All cables of a robot arm enter through an opening at the back of its base. Design what closes that opening and carries the connectors.

Measured from the opening's centre: the opening is 180 by 110 mm, in a flat face 215 by 145 mm. Six M5 threads lie at (±97, ±62) and (0, ±62), and a gasket goes between.

Two latched bulkhead sockets mount from outside. The larger has a body 108 by 33 mm and M4 screws on 130 by 32; the smaller a body 61 by 33 and screws on 83 by 32. Their levers are 57 mm wide across the short side. Inside, a circuit board 80 by 56 mm, with holes on 72 by 48, stands on pressed-in posts of 4.2 mm. An earth stud, M4, is needed too.

Plugs are pulled and kicked by hirers. IP54. 400 a year.

The socket screws have to find thread in the plate itself, since nobody can hold a nut inside once the plate is on. 5 mm of S235 gives an M4 seven turns and stays flat between the gasket screws when a plug is kicked. Zinc plating keeps the earth contact sound.

The outline is 210 by 140 mm with 6 mm corners, so the gasket has a 15 mm land all round. I centre the large socket at (0, 35) and the small one at (48, −35). Their rows are 70 mm apart, which leaves 13 mm between the levers. The board takes the free corner, centred at (−42, −24), with the earth stud beneath it.

The laser cuts the outline, the M5 clearance holes and two windows of 110 by 35 and 63 by 35 mm, 1 mm clear of each body. Threads and the reamed holes for posts and stud follow.

The model, in build123d:

```python
"""Connector plate."""

from math import acos, hypot, radians, sin, tan
from typing import NamedTuple
from build123d import *

PITCH = {3: 0.5, 4: 0.7, 5: 0.8, 6: 1, 8: 1.25, 10: 1.5, 12: 1.75, 16: 2}
CLEAR = {3: 3.4, 4: 4.5, 5: 5.5, 6: 6.6, 8: 9, 10: 11, 12: 13.5, 16: 18}


def grid(u, v, at=(0, 0)):
    """The four corners of a rectangle u by v."""
    return [(at[0] + a * u / 2, at[1] + b * v / 2) for a, b in ((1, 1), (-1, 1), (-1, -1), (1, -1))]


def facing(way, origin=(0, 0, 0)):
    """The plane through origin that looks along "+X", "-Y" and so on."""
    normal = [(1 if way[0] == "+" else -1) * (way[1] == name) for name in "XYZ"]
    return Plane(origin, x_dir=(0, 1, 0) if way[1] == "X" else (1, 0, 0), z_dir=normal)


def joined(arcs):
    """A closed wire through (start, middle, end) arcs, with straights between them; a sharp corner has no middle."""
    edges = []
    for (start, middle, end), following in zip(arcs, arcs[1:] + arcs[:1]):
        if middle is not None:
            edges.append(Edge.make_three_point_arc(start, middle, end))
        if (following[0] - end).length > 1e-6:
            edges.append(Edge.make_line(end, following[0]))
    return Wire(edges)


def chamfered(corners):
    """Corners with each chamfer, written (u, v, -size), as two plain points."""
    out = []
    for k, corner in enumerate(corners):
        if len(corner) < 3 or corner[2] > 0:
            out.append(corner)
            continue
        for u, v, *_ in (corners[k - 1], corners[(k + 1) % len(corners)]):
            t = -corner[2] / hypot(u - corner[0], v - corner[1])
            out.append((corner[0] + t * (u - corner[0]), corner[1] + t * (v - corner[1])))
    return out


def outline(corners):
    """A closed wire through corners (u, v), (u, v, radius) or (u, v, -chamfer)."""
    corners = chamfered(corners)
    points, arcs = [Vector(*c[:2]) for c in corners], []
    for k, (p, corner) in enumerate(zip(points, corners)):
        if len(corner) < 3:
            arcs.append((p, None, p))
            continue
        a, b = (points[k - 1] - p).normalized(), (points[(k + 1) % len(points)] - p).normalized()
        half, r = acos(a.dot(b)) / 2, corner[2]
        arcs.append((p + a * (r / tan(half)), p + (a + b).normalized() * (r / sin(half) - r), p + b * (r / tan(half))))
    return joined(arcs)


def spun(section, on=Plane.XY):
    """A half section with corners (r, h) or (r, h, radius), revolved about the plane's normal."""
    upright = Plane(on.origin, x_dir=on.x_dir, z_dir=-on.y_dir)
    return Solid.revolve(upright * Face(outline(section)), 360, Axis(on.origin, on.z_dir))


class Holes(NamedTuple):
    """Drilled, reamed or tapped holes. sink: (diameter, depth) of a counterbore; above: how far metal may stand over the face; in_jig: reamed on the drill press."""
    name: str
    face: Plane
    spots: list
    d: float
    depth: float
    kind: str = "drill"
    through: bool = False
    sink: tuple = (0, 0)
    above: float = 0
    fine: float = 0
    in_jig: bool = False

    @property
    def pitch(self):
        return self.fine or PITCH[self.d]

    @property
    def drill_d(self):
        return self.d if self.kind == "drill" else round(20 * (self.d - (self.pitch if self.kind == "tap" else 0.2))) / 20

    @property
    def drill_depth(self):
        return self.depth if self.through or self.kind == "drill" else self.depth + (2 * self.pitch if self.kind == "tap" else 0.5 if self.in_jig else 1)

    def tools(self):
        r, core, top, floor = self.d / 2, self.drill_d / 2, self.above + 0.01, -self.drill_depth
        mouth = [(self.sink[0] / 2, top), (self.sink[0] / 2, -self.sink[1]), (r, -self.sink[1])] if self.sink[0] else [(r, top)]
        point = [(core, -self.depth), (core, floor)] * (floor < -self.depth) + [(0, floor - core * tan(radians(31 if self.in_jig else 20)) * (not self.through))]
        tool = spun([(0, top), *mouth, (r, -self.depth), *point])
        return [self.face.location * Pos(*spot) * tool for spot in self.spots]

    def seats(self, lift=0):
        """Where the screws of these holes bear."""
        return [self.face.location * Pos(*spot, lift - self.sink[1]) for spot in self.spots]

    def threads(self):
        return [{"male": False, "d": self.d, "pitch": self.pitch, "from": list(self.face.from_local_coords((*spot, 0))),
                 "to": list(self.face.from_local_coords((*spot, -self.depth)))} for spot in self.spots]


def tapped(name, face, spots, m, depth, through=False, above=0):
    return Holes(name, face, spots, m, depth, "tap", through, above=above)


def machine(*features):
    add([tool for feature in features for tool in feature.tools()], mode=Mode.SUBTRACT, clean=False)


UP, DOWN, RIGHT, LEFT, FRONT = (facing(way) for way in ("+Z", "-Z", "-Y", "+Y", "+X"))
PANEL_W = 210
PANEL_H = 140
PANEL_T = 5
PANEL_SCREWS = [*grid(194, 124), (0, 62), (0, -62)]
SOCKETS = {"power": ((0, 35), 130), "signal": ((48, -35), 83)}  # Han 24B and Han 10B bulkhead housings: place, and length between the screws
SOCKET_SPAN = 32
SOCKET_CUTOUT = 35
BOARD_AT = (-42, -24)
BOARD_SCREWS = (48, 72)
STANDOFFS = grid(*BOARD_SCREWS[::-1], BOARD_AT)
EARTH_AT = BOARD_AT
PANEL_HOLES = [tapped("socket screws", UP.offset(PANEL_T), [spot for at, length in SOCKETS.values() for spot in grid(length, SOCKET_SPAN, at)], 4, PANEL_T, True),
               Holes("earth stud", UP.offset(PANEL_T), [EARTH_AT], 4, PANEL_T, "ream", True),
               Holes("standoffs", UP.offset(PANEL_T), STANDOFFS, 4.2, PANEL_T, "ream", True)]


def panel_blank():
    with BuildSketch() as blank:
        RectangleRounded(PANEL_W, PANEL_H, 6)
        for at, length in SOCKETS.values():
            with Locations(at):
                RectangleRounded(length - 20, SOCKET_CUTOUT, 3, mode=Mode.SUBTRACT)
        with Locations(*PANEL_SCREWS):
            Circle(CLEAR[5] / 2, mode=Mode.SUBTRACT)
    return blank.sketch


with BuildPart() as plate:
    extrude(panel_blank(), PANEL_T)
    machine(*PANEL_HOLES)

result = plate.part
```
